Two chains drive the feed rollers at the left end of a planer's moving carriage. Their undersides need covering against fingers and chips. Heights are below the cutterhead's axis; distances are left of the machine's middle, and forward or back of that axis, in mm.

1. The chains fill 189 to 206 left. They pass round sprockets 55.4 forward and back, 10.4 below, reaching 24.3 from each sprocket's centre.
2. A gearbox plate closes the outer side at 207 left, but for a 14 x 7 window, 26.7 below and 69.1 back, where a chain's connecting link goes in. It covers the chains from above with a wall that ends 20.9 below, its outer faces 85.4 forward and back.
3. Two M4 threads open downward at 172.5 left, 84 forward and back, 21.8 below.
4. Bearing retainers with screws, at 169 to 183 left and 33.4 to 77.4 forward and back, must stay free.
5. At the lowest setting the base's deck is 46.4 below, and the bed, out to 179.5 left, is 30.4 below. The guide rails on the bed, 165.5 to 178.5 left, have their tops 27.4 below.
6. 4,000 a year.

The gearbox plate already shuts the top and, but for a window too narrow for a finger, the side, so what is missing is a tray: a floor, an inner wall and two ends.

The chains hang to 34.7 mm below the axis. The tray's floor is 2 mm thick with its inner face at 36.5, which leaves 1.8 mm under a taut chain. Its underside, at 38.5, still clears the deck by 7.9 mm. The chain that joins the two sprockets has 56 links of 6.35 mm, 0.65 mm more than its path. With half of that in the lower run, it sags √(3/8 × 110.8 × 0.33) = 3.7 mm when the machine stands, and lies on the floor. Planing pulls this run straight; idling, it may brush the floor, but with no more than its own weight of 0.15 N, which the floor bears. The inner wall's near face stands 2 mm from the first chain at the tray's top and, with its draft, 1.8 mm at the chain's underside. The open edge ends 0.3 mm short of the gearbox plate at the top and 0.6 mm at the floor.

A 2 mm flange reaches under the carriage to the two screws. It is broken into three lengths that stay 1 mm clear of the bearing retainers, so those can be removed with the guard in place. The two screws need button heads: 2.2 mm high, these reach 26 mm below the axis and pass the guide rails by 1.4 mm at the lowest setting. A cap head, 4 mm high, would strike the rails.

It is moulded in ABS. The tray is open at its top and outer side, with rounded lower corners and drafted walls, so a plain two-plate mould parted at the top is enough.

The part in CadQuery (millimetres):

```python
"""Chain guard. A tray under both feed chains; the gear plate shuts its outer side and its top."""

import math
import cadquery as cq

SIDES = (1, -1)
PLATE_T = 2
CHAIN_PITCH = 6.35
LARGE_TEETH = 21
SOLE = -21.4
WALL_L = -168
ROLLER_Y = 55.4
BLOCK_SCREW = 16
BOX_IN = 207
BOX_SPLIT = 210
CHAIN_ROOM = 2.3
CHAIN_SCREW = (172.5, 84)
CHAIN_GUARD_Z = (-38.5, SOLE - 0.4)


def slope(angle):
    return math.tan(math.radians(angle))


def span(middle, size):
    return middle - size / 2, middle + size / 2


def pitch_radius(teeth):
    return CHAIN_PITCH / 2 / math.sin(math.pi / teeth)


CHAIN_WALL_R, CHAIN_WALL_T = pitch_radius(LARGE_TEETH) + 3 + CHAIN_ROOM, 3.4  # the gearbox plate's wall round the chains; the tray's ends stand in line below it
TRAY_Y, TRAY_R, TRAY_X = ROLLER_Y + CHAIN_WALL_R + CHAIN_WALL_T, 14, -185


def tray_body(inset, end=0.3 - BOX_IN):
    low, top = CHAIN_GUARD_Z
    draft = (top - low) * slope(1)
    outline = (
        cq.Workplane("YZ", origin=(end, 0, 0))
        .polyline([(0.5 - TRAY_Y, low), (TRAY_Y - 0.5, low), (TRAY_Y + 0.7, 0), (-TRAY_Y - 0.7, 0)])
        .close()
    )
    if inset:
        outline = outline.offset2D(-inset, "intersection")
    body = outline.extrude(TRAY_X - end).edges("|X").fillet(TRAY_R - inset)
    drafted = (
        cq.Workplane("XZ")
        .polyline([(end, top), (TRAY_X - inset, top), (TRAY_X - inset - draft, low), (end + draft, low)])
        .close()
        .extrude(1.5 * TRAY_Y, both=True)
    )
    return body.intersect(drafted)


top, keeper = CHAIN_GUARD_Z[1], BLOCK_SCREW + 7
guard = tray_body(0)
for y in (span(0, 2 * (ROLLER_Y - keeper)), *[(s * (ROLLER_Y + keeper), s * (CHAIN_SCREW[1] + 5.5)) for s in SIDES]):  # flange, clear of the retaining plates
    flange = (
        cq.Workplane("XY", origin=((TRAY_X - 10 + WALL_L) / 2, (y[0] + y[1]) / 2, top))
        .rect(WALL_L - TRAY_X + 10, abs(y[1] - y[0]))
        .extrude(-PLATE_T)
        .edges("|Z")
        .fillet(2)
    )
    guard = guard.union(flange)
guard = guard.cut(tray_body(2, -BOX_SPLIT))

screws = (
    cq.Workplane("XY", origin=(0, 0, top))
    .pushPoints([(-CHAIN_SCREW[0], s * CHAIN_SCREW[1]) for s in SIDES])
    .circle(4.5 / 2)
    .extrude(-PLATE_T)
)

result = guard.cut(screws)
```
